Fixed to the lower end of an 8 mm leg, which has a 3 mm cross hole 4.5 mm from its end, this piece guides the leg inside a flat sleeve and holds a light pull handle up. The sleeve's bore is 13 × 10 mm, anodised, with 1 mm side walls; measured from its foot, stops inside it lie at 18 and 331 mm, and 5 mm holes through the side walls at 46 and 326 mm. At both ends of the stroke the leg should click into place, and let go under a hand's push of at most 40 N shared by two legs; 200,000 a year, run dry indoors.

The holes are 280 mm apart, so the stroke must match: 331 − 18 − 280 leaves a plug 33 mm long. It is moulded in acetal, which slides dry and springs back. At 12.7 × 9.7 mm it has 0.3 mm of play in the bore.

A closed ring at the foot holds the leg in an 8.1 mm bore above a 2 mm floor, with a cross hole for the pin. Above the ring, two fingers taper from 1.5 to 0.9 mm, so they can bend inward without touching the leg.

Each finger has a detent that reaches 0.85 mm into the side hole. Its lower face is steep, at 60°, to hold the handle up; its upper face is a 12.5° ramp, so drawing the handle out is easy. Posts in front of and behind the leg meet the upper stop.

The model, in CadQuery:

```python
"""Plug. Seats on a leg's end and guides it in the sleeve. Its two fingers hold the pull handle up.

z = 0 is the plug's own foot, which stands 18 mm above the sleeve's foot with the handle in, and 298 mm with it out."""

from math import atan2, cos, degrees, pi, radians, sin, tan
import cadquery as cq

DRAFT = 0.5
ROD_D = 8
BORE_W = 13
BORE_D = 10
POST_W, ROOT_R = 6, 0.5  # the posts' width, and the radius at the roots of posts and fingers
PLUG_L, PLUG_RING, PLUG_FLOOR, PLUG_BORE = 33, 10, 2, ROD_D + 0.1
PLUG_W, PLUG_D = BORE_W - 0.3, BORE_D - 0.3  # it runs in the bore as extruded and anodised
HOLE_D, FINGER_T, FINGER_TIP, FINGER_AT, DETENT, DETENT_W = 5, 1.5, 0.9, 28, 0.85, 2.2  # the catch in the sleeve's side holes
HOLD_ANGLE = 60
RELEASE_ANGLE = 12.5
PIN_D = 3
PIN_AT = 4.5


def slope(angle):
    return tan(radians(angle))


def insert(profile, width, depth):
    """A piece that enters the sleeve, from its front view. Its corners are cut back,
    and its lower end, which leads the way, is tapered."""
    piece = profile.extrude(depth / 2, taper=DRAFT).mirror("XZ", union=True)
    envelope = (
        cq.Workplane("XY", origin=(0, 0, 1.5))
        .rect(width + 0.1, depth + 0.1)
        .extrude(2 * PLUG_L)
        .edges("|Z")
        .chamfer(0.7)
        .faces("<Z")
        .wires()
        .toPending()
        .extrude(-1.5, taper=degrees(atan2(0.4, 1.5)))
    )
    return piece.intersect(envelope)


def leg_bore(diameter, z):
    """A bore that is narrowest at z and widens upward by half the usual draft."""
    return cq.Workplane(
        obj=cq.Solid.makeCone(
            diameter / 2, diameter / 2 + 60 * slope(DRAFT / 2), 60, cq.Vector(0, 0, z), cq.Vector(0, 0, 1)
        )
    )


def pin_hole():
    """The plug's cross hole."""
    return (
        cq.Workplane("YZ", origin=(0, 0, PLUG_FLOOR + PIN_AT))
        .circle(PIN_D / 2 + 0.02)
        .extrude(40, both=True)
    )


half, post, tip, radius = PLUG_W / 2, POST_W / 2, FINGER_AT + HOLE_D / 2 + 0.5, HOLE_D / 2 - 0.05

# the rounded root of a finger, whose inner side leans outward
lean = atan2(FINGER_T - FINGER_TIP, tip - PLUG_RING)
setback = ROOT_R * tan(pi / 4 - lean / 2)
root_x = half - FINGER_T - setback
side_x, side_z = half - FINGER_T + setback * sin(lean), PLUG_RING + setback * cos(lean)

# ring, tapered fingers and the post that meets the upper stop; the leg's bore parts it into two
profile = (
    cq.Workplane("XZ")
    .moveTo(-half, 0)
    .lineTo(half, 0)
    .lineTo(half, tip)
    .lineTo(half - FINGER_TIP, tip)
    .lineTo(side_x, side_z)
    .tangentArcPoint((root_x, PLUG_RING), relative=False)
    .lineTo(post + ROOT_R, PLUG_RING)
    .tangentArcPoint((post, PLUG_RING + ROOT_R), relative=False)
    .lineTo(post, PLUG_L)
    .lineTo(-post, PLUG_L)
    .lineTo(-post, PLUG_RING + ROOT_R)
    .tangentArcPoint((-post - ROOT_R, PLUG_RING), relative=False)
    .lineTo(-root_x, PLUG_RING)
    .tangentArcPoint((-side_x, side_z), relative=False)
    .lineTo(-half + FINGER_TIP, tip)
    .lineTo(-half, tip)
    .close()
)

# narrow, so that the hole's edge rides on its ramp; steep below and shallow above
catch = (BORE_W / 2 - 0.3, 0, FINGER_AT + 0.2)  # 0.25 to spare at the catch
cone = cq.Solid.makeCone(
    radius + 0.3 / slope(HOLD_ANGLE),
    radius - DETENT / slope(HOLD_ANGLE),
    DETENT + 0.3,
    cq.Vector(*catch),
    cq.Vector(1, 0, 0),
)
ramp = [(0.3 - (z - (radius - 0.6)) * slope(RELEASE_ANGLE), z) for z in (-HOLE_D, HOLE_D)]
detent = (
    cq.Workplane("XZ", origin=catch)
    .polyline([(-1, -HOLE_D), *ramp, (-1, HOLE_D)])
    .close()
    .extrude(DETENT_W / 2, both=True)
    .intersect(cq.Workplane(obj=cone))
)

plug = (
    insert(profile, PLUG_W, PLUG_D)
    .union(detent)
    .union(detent.mirror("YZ"))
    .cut(leg_bore(PLUG_BORE, PLUG_FLOOR))
    .cut(pin_hole())
)

result = plug
```
